- Holds the front edge of a thin steel side cover to a slotted post. The cover comes off by hand for service, pulled straight sideways; screws hold its rear edge.
- Datum: the cover's outer face and its front face.
- The cover is 1 mm sheet. Its front edge is folded inward and ends 10 mm from the outer face.
- For each clip it has two 3.2 mm holes for 3 mm rivets, 21 and 31 mm behind the front face.
- The post's side face lies 16 mm inside the outer face. Its slot is centred 14 mm behind the front face: mouth 5.2 mm wide, lip 1.8 mm thick, 11 mm wide behind the lip, 6 mm deep in all.
- Two clips share a cover of about 1 kg.
- 480 a year. No special press tool.

This is a spring hook that must get round a folded edge and into a narrow slot. One strip of 0.8 mm stainless steel, 18 mm wide, does it without a separate spring and needs no coating that would wear off.

The strip is riveted to the cover's outer face. It passes in front of the folded edge, turns back beside the post with 1 mm of room, and enters the slot. There two opposite bends form a barb that catches 0.8 mm behind the lip. The barb's 35° flanks push it aside both on the way in and on the way out.

The spring is the long way round: the strip can lift off the cover in front of the rivets, so the small movement is spread over the whole loop.

Some legs are under 2 mm long, too short for a press brake, so the laser-cut blank is formed over a mandrel. The inner radii are 0.8 mm.

The part in build123d (millimetres):

```python
"""Cover clip. Riveted to the cover's outer face, x = 0; the cover's front face is y = -211, and +y runs to the rear. It reaches round the cover's edge, and its barb snaps 0.8 behind the lip of the front post's side slot."""

from build123d import *

X = Vector(1, 0, 0)
Z = Vector(0, 0, 1)
CUT = Mode.SUBTRACT
SLOTS = {  # half of a slot, as (half width, depth), by the size of the profile
    50: [(5.1, 0), (5.1, 5), (10, 5), (10, 12.5), (7, 15.5)],
    30: [(4.1, 0), (4.1, 2.2), (8, 2.2), (8, 5.5), (4.5, 9)],
    20: [(2.6, 0), (2.6, 1.8), (5.5, 1.8), (5.5, 3.3), (2.8, 6)],
}
HOUSING_X = (-100, 79)
HOUSING_Y = (-210, 90)
HOUSING_POST = 20
HOUSING_POSTS = [(x, y) for y in (-197, 77) for x in (-76, 54)]
COVER_T = 1
CLIP_T = 0.8
CLIP_W = 18
RIVETS_Y = (-190, -180)
CLIP_GAP, CLIP_FLANK = 1, 35  # its leg's room beside the post, and the angle of its barb
PANELS = []
BENDS = []


def prism(sketch, plane, length, mode=Mode.ADD):
    extrude(plane * sketch, length, dir=plane.z_dir, mode=mode)


def panel(plane, sketch, t):
    """A flat of a sheet-metal piece, with its underside on the plane."""
    prism(sketch, plane, t)
    PANELS.append((plane, sketch, t))


def bend(plane, a, b, angle, t, r):
    """Bends the sheet at its edge a-b, upward for a positive angle. Gives the plane of the flange, which lies left of a-b: x along the edge, y away from it."""
    start, end = plane.from_local_coords(a), plane.from_local_coords(b)
    way, up = (end - start).normalized(), plane.z_dir
    hinge = Axis(start + up * (t + r if angle > 0 else -r), way if angle > 0 else -way)
    revolve(Face(Wire.make_polygon([start, end, end + up * t, start + up * t])), hinge, abs(angle))
    turn = lambda v: v.rotate(Axis((0, 0, 0), hinge.direction), abs(angle))
    flange = Plane(hinge.position + turn(start - hinge.position), x_dir=way, z_dir=turn(up))
    BENDS.append((plane, a, b, angle, r, flange))
    return flange


def strip(width, length, holes=(), d=0):
    """A rectangular flat from the origin, with holes."""
    with BuildSketch() as flat:
        Rectangle(width, length, align=Align.MIN)
        if holes:
            with Locations(*holes):
                Circle(d / 2, mode=CUT)
    return flat.sketch


t, r, tail = CLIP_T, CLIP_T, RIVETS_Y[1] + 8
(post_x, post_y), (mouth, lip) = HOUSING_POSTS[1], SLOTS[HOUSING_POST][1]
front, stem = HOUSING_Y[0] - COVER_T - 2, post_y + mouth - 0.1
reach = HOUSING_X[1] + COVER_T - post_x - HOUSING_POST / 2 - CLIP_GAP
legs = [(-90, reach - 2 * r - t), (-90, stem - front - 2 * r - t), (90, CLIP_GAP + lip - r - 0.4), (-CLIP_FLANK, t), (2 * CLIP_FLANK, 2 * t)]
flat, length = Plane((0, tail, -CLIP_W / 2), x_dir=Z, z_dir=X), tail - front - r
with BuildPart() as clip:
    panel(flat, strip(CLIP_W, length, [(CLIP_W / 2, tail - y) for y in RIVETS_Y], 3.1), t)
    for angle, leg in legs:
        flat, length = bend(flat, (0, length), (CLIP_W, length), angle, t, r), leg
        panel(flat, strip(CLIP_W, length), t)

result = clip.part
```
